We need the lower body of a cyclone dust separator. Dust spins down its inner wall and drops into a barrel. Take z = 0 at the top of the barrel's lid, which has a 75 mm opening and four M5 bolts on a 95 mm circle.

A head closes the top:
- Eight flat seats at z = 231, with screw holes 9.5 mm deep on a 158 mm circle. The 3 x 12 screws have 7 mm collars and come from below.
- Round the seats, a recess 155 mm across, with a pocket of 7 mm radius centred 76 mm out at each screw, joined to the round by blends of 37 mm radius.
- A groove 145.6 to 151.8 mm in diameter, floor at z = 239, holding a 2.5 mm O-ring to be squeezed 20%. Its inner wall ends at z = 235.5.
- A chamber 143 mm inside.

Loads: 35 kPa vacuum, and a 200 N hose pull at z = 266, parallel to a line through two opposite screws. Dry dust; 20,000 a year.

The part is a funnel that must seal at the top and resist 200 x 0.266 = 53 N m at the foot. Injection-moulded PP suits 20,000 a year and gives true faces inside and out.

- **Bore:** it narrows all the way from the rim to 65 mm at the spigot's end, so dust finds no ledge and the core leaves by the wide end.
- **Wall:** about 3 mm, and about 4 mm behind the flange's 4.5 mm blend, where the pull bends it most.
- **Flange:** 5.5 mm thick, its holes 45° off the pull so that two bolts share it. The spigot is 74.6 mm at its root and tapers to enter the lid.
- **Rim:** 3 mm thick, with eight ears that meet the seats and leave 9 mm of screw in the 9.5 mm holes. Play in the recess is nearly 0.5 mm a side, for uneven shrinkage.
- **Tongue:** 6 mm high, so it stops 2 mm short of the groove's floor and sets the squeeze.

CAD program (CadQuery, mm):

```python
"""Cone."""

from math import radians, tan
import cadquery as cq

WALL = 3
CORNER_R = 1  # inside corners
DRAFT = 1
SLOPE = tan(radians(DRAFT))
FLANGE_D, FLANGE_T, FLANGE_EDGE, FLANGE_BLEND = 110, 5.5, 1, 4.5
BOLTS, BOLT_PCD, BOLT_HOLE = 4, 95, 5.5  # ISO 273 clearance for M5; bolts, washers and gasket go with the user's lid
BOLT_TURN = 45  # the bolts straddle the line of the hose's pull, so that two share it
SPIGOT_D, SPIGOT_TIP_D, SPIGOT_L = 74.6, 71, 10  # enters the 75 opening of the barrel's lid
FOOT_R, CONE_R, CONE_H, CONE_BULGE = 38, 74.5, 228, 1.5
NECK_R, NECK_Z, NECK_H = 35, 4, 9  # the bore stands upright behind the flange's blend, where a tug bends the wall most
FOOT_BORE_R, FOOT_BORE_Z = 38.7, 27  # from here up the wall is even
RIM_T, RIM_PLAY = 3, 0.5  # play a side, for unlike shrinkage of cone and head
TONGUE_R, TONGUE_H, TONGUE_LEAD = 75.5, 6, 0.4  # enters the head's groove and squeezes the seal to 2
CONE_TOP = CONE_H + RIM_T + TONGUE_H
SKIRT_R = 79.5
LUGS, LUG_TIP, LUG_R, LUG_BLEND = 8, 85, 9, 35  # evenly spaced
SKIRT_WALL = 2
LIP_R = 72.8
SCREW_PCD = 158
SCREW_HOLE = 3.8


def lugged(inset):
    """The outline of the head's skirt, the wall round the recess, with a lug at each screw; set in by inset."""
    return (
        cq.Sketch()
        .circle(SKIRT_R - inset)
        .parray(LUG_R - LUG_TIP, 0, 360, LUGS)
        .circle(LUG_R - inset)
        .reset()
        .clean()
        .vertices()
        .fillet(LUG_BLEND + inset)
        .reset()
    )


def corner(x, y):
    return cq.selectors.NearestToPointSelector((x, y, 0))


def cone_outside():
    """The cone as a solid: spigot, flange, barrel, eared rim and tongue."""
    outline = (
        cq.Workplane("XY")
        .moveTo(FOOT_R, FLANGE_T)
        .sagittaArc((CONE_R, CONE_H), -CONE_BULGE)
        .lineTo(TONGUE_R, CONE_H + RIM_T)
        .lineTo(TONGUE_R - TONGUE_H * SLOPE, CONE_TOP)
        .lineTo(0, CONE_TOP)
        .lineTo(0, -SPIGOT_L)
        .lineTo(SPIGOT_TIP_D / 2, -SPIGOT_L)
        .lineTo(SPIGOT_D / 2, 0)
        .lineTo(FLANGE_D / 2, 0)
        .lineTo(FLANGE_D / 2, FLANGE_T - (FLANGE_D / 2 - FOOT_R) * SLOPE)
        .close()
        .val()
    )
    profile = (
        cq.Sketch()
        .face(outline)
        .vertices(corner(FOOT_R, FLANGE_T))
        .fillet(FLANGE_BLEND)
        .reset()
        .vertices(corner(FLANGE_D / 2, FLANGE_T))
        .fillet(FLANGE_EDGE)
        .reset()
        .vertices(corner(TONGUE_R, CONE_TOP))
        .chamfer(TONGUE_LEAD)
        .reset()
    )
    # the rim, with an ear in each lug
    rim = (
        cq.Workplane("XY", origin=(0, 0, CONE_H))
        .placeSketch(lugged(SKIRT_WALL + RIM_PLAY))
        .extrude(RIM_T, taper=DRAFT)
    )
    return (
        cq.Workplane("XZ")
        .placeSketch(profile)
        .revolve(360, (0, 0, 0), (0, 1, 0))
        .union(rim)
        .edges("%CIRCLE")
        .filter(lambda e: abs(e.radius() - CONE_R) < 0.01 and abs(e.Center().z - CONE_H) < 0.01)
        .fillet(CORNER_R)
    )


def cone_inside():
    """The bore: it narrows from the rim to the spigot's end, with no ledge for dust."""
    return (
        cq.Workplane("XZ")
        .moveTo(FOOT_BORE_R, FOOT_BORE_Z)
        .sagittaArc((CONE_R - WALL, CONE_H), -CONE_BULGE)
        .lineTo(LIP_R + RIM_PLAY - TONGUE_H / 2 * SLOPE, CONE_TOP - TONGUE_H / 2)
        .lineTo(LIP_R + RIM_PLAY, CONE_TOP)
        .lineTo(0, CONE_TOP)
        .lineTo(0, -SPIGOT_L)
        .lineTo(SPIGOT_TIP_D / 2 - WALL, -SPIGOT_L)
        .lineTo(NECK_R, NECK_Z)
        .lineTo(NECK_R + NECK_H * SLOPE, NECK_Z + NECK_H)
        .close()
        .revolve(360, (0, 0, 0), (0, 1, 0))
    )


def holes(count, pcd, d, z, depth, turn=0):
    return (
        cq.Workplane("XY", origin=(0, 0, z))
        .polarArray(pcd / 2, turn, 360, count)
        .circle(d / 2)
        .extrude(depth)
    )


bolt_holes = holes(BOLTS, BOLT_PCD, BOLT_HOLE, 0, FLANGE_T, BOLT_TURN)
screw_holes = holes(LUGS, SCREW_PCD, SCREW_HOLE, CONE_H, RIM_T)

result = cone_outside().cut(cone_inside()).cut(bolt_holes).cut(screw_holes)
```
